Design the load-bearing base of a humanoid robot's foot, which spreads the push of the ankle from heel to toe. With the ankle's roll axis as datum (x forward, z up), it hangs under an ankle post whose flat base lies at z -56, from x -36 to 68 and 20 mm to each side; a 7 mm rubber sole is glued underneath with its upper face at z -61, and a shoe shell surrounds it, with room from x -86 to 188 and 47 mm each side at the widest. The hardest case is the ankle's peak of 163 N m taken at the tip of the toe, about 920 N at x 177, on a dry indoor floor. The yearly number is 4,000, and one shape should serve left and right.

The post and the sole leave 5 mm, so the question is whether 5 mm is strong enough. The weakest place is near x 98, where a 36 mm hole leaves 50 mm of width. There the toe load gives 920 x 79 / (50 x 5² / 6) = 349 MPa. 7075-T6 yields at about 500 MPa; a 4 mm plate would see 545 MPa and bend.

The outline is made of arcs and straight lines: 52 mm wide at the heel, 84 mm at the ball and 54 mm at the toe. It runs from x -78 to 177, inside the shoe, and is symmetrical, so one piece fits both feet. Three round holes along the middle save weight.

Six M5 countersunk screws enter from below in two rows 28 mm apart. Their heads stay within the plate, so the sole lies flat. Outline, holes and countersinks are all milled.

The model, in build123d:

```python
"""Foot plate."""

import math
from collections import namedtuple
from build123d import *

SOLE_DROP = 68  # ankle roll axis to the floor
X, Y, Z = Vector(1, 0, 0), Vector(0, 1, 0), Vector(0, 0, 1)
ADD = Mode.ADD
CUT = Mode.SUBTRACT


def disc(d, u=0, v=0):
    return Face(Wire.make_circle(d / 2, Plane((u, v, 0))))


def outline(*corners):
    """A polygon of (u, v) or (u, v, corner radius)."""
    points, ends = [Vector(c[0], c[1]) for c in corners], []
    for i, (p, c) in enumerate(zip(points, corners)):
        r = c[2] if len(c) > 2 else 0
        a, b = (points[i - 1] - p).normalized(), (points[(i + 1) % len(points)] - p).normalized()
        half = math.radians(a.get_angle(b)) / 2
        ends.append((p + a * (r / math.tan(half)), p + (a + b).normalized() * (r / math.sin(half) - r), p + b * (r / math.tan(half))) if r else (p,))
    return joined(ends)


def belt(*wheels):
    """The outline of a belt laid anticlockwise round wheels (u, v, radius); a negative radius is a hollow, 0 a corner."""
    normals, ends = [], []
    for (u0, v0, r0), (u1, v1, r1) in zip(wheels, wheels[1:] + wheels[:1]):
        normals.append(math.atan2(v1 - v0, u1 - u0) - math.acos((r0 - r1) / math.hypot(u1 - u0, v1 - v0)))
    for i, (u, v, r) in enumerate(wheels):
        wrap = (normals[i] - normals[i - 1]) % math.tau - (math.tau if r < 0 else 0)
        turns = [normals[i - 1] + wrap * f for f in ((0, 0.5, 1) if r else (0,))]
        ends.append([Vector(u + r * math.cos(t), v + r * math.sin(t)) for t in turns])
    return joined(ends)


def joined(ends):
    """The face inside corners (one point) and arcs (three points), with straight lines between them."""
    edges = []
    for here, following in zip(ends, ends[1:] + ends[:1]):
        if len(here) == 3:
            edges.append(Edge.make_three_point_arc(*here))
        if (following[0] - here[-1]).length > 1e-6:
            edges.append(Edge.make_line(here[-1], following[0]))
    return Face(Wire(edges))


def prism(axis, a, b, face):
    """The outline drawn out from a to b along x (u, v are y, z), y (x, z) or z (x, y)."""
    plane, way = {"x": (Plane.YZ, X), "y": (Plane.XZ, Y), "z": (Plane.XY, Z)}[axis]
    return Solid.extrude(face.moved(Pos(way * a) * plane.location), way * (b - a))


def pad(axis, a, b, *faces, mode=ADD):
    add([prism(axis, a, b, face) for face in faces], mode=mode)


def pocket(axis, a, b, *faces):
    pad(axis, a, b, *faces, mode=CUT)


def seat(at, way, across=None):
    """A place with its z along way, and its x across."""
    return Plane(origin=at, z_dir=way, x_dir=across or (Y if abs(way.X) > 0.9 else X)).location


def spun(profile, at=Location()):
    """A profile of (radius, z) or (radius, z, corner radius), revolved about z."""
    return Solid.revolve(outline(*profile).moved(Plane.XZ.location), 360, Axis.Z).moved(at)


def rod(d, z0, z1, at=Location()):
    return Solid.make_cylinder(d / 2, abs(z1 - z0), Plane.XY.offset(min(z0, z1))).moved(at)


def drill(places, d, z0, z1):
    add([rod(d, z0, z1, place) for place in places], mode=CUT)


CLEAR = {2: 2.4, 2.5: 2.9, 3: 3.4, 4: 4.5, 5: 5.5, 6: 6.6}
COUNTERBORE = {2.5: 5.2, 3: 6.4, 4: 8.2, 5: 10.2, 6: 11}
Screws = namedtuple("Screws", "head d length grip places")  # places: under each head, z out of the work


def screws(head, d, length, grip, way, *points):
    return Screws(head, d, length, grip, [seat(point, way) for point in points])


def passing(row, sunk=0):
    """Clearance holes for a row of screws, with counterbores that reach sunk above the seats."""
    drill(row.places, CLEAR[row.d], sunk, -row.grip)
    if row.head == "Countersunk":
        add([spun([(0, 0), (1.12 * row.d, 0), (0, -1.12 * row.d)], place) for place in row.places], mode=CUT)
    elif sunk:
        drill(row.places, COUNTERBORE[row.d], 0, sunk)


SOLE, FOOT_PLATE = 7, 5
FOOT_TOP = SOLE + FOOT_PLATE - SOLE_DROP
FOOT_SCREWS = screws("Countersunk", 5, 12, FOOT_PLATE, -Z, *[(x, y, SOLE - SOLE_DROP) for x in (-28, 16, 60) for y in (14, -14)])

with BuildPart() as plate:
    pad("z", SOLE - SOLE_DROP, FOOT_TOP, belt((-52, 0, 26), (100, 0, 42), (150, 0, 27), (100, 0, 42)))
    pocket("z", SOLE - SOLE_DROP, FOOT_TOP, disc(26, -54, 0), disc(36, 104, 0), disc(26, 150, 0))
    passing(FOOT_SCREWS)

result = plate.part
```
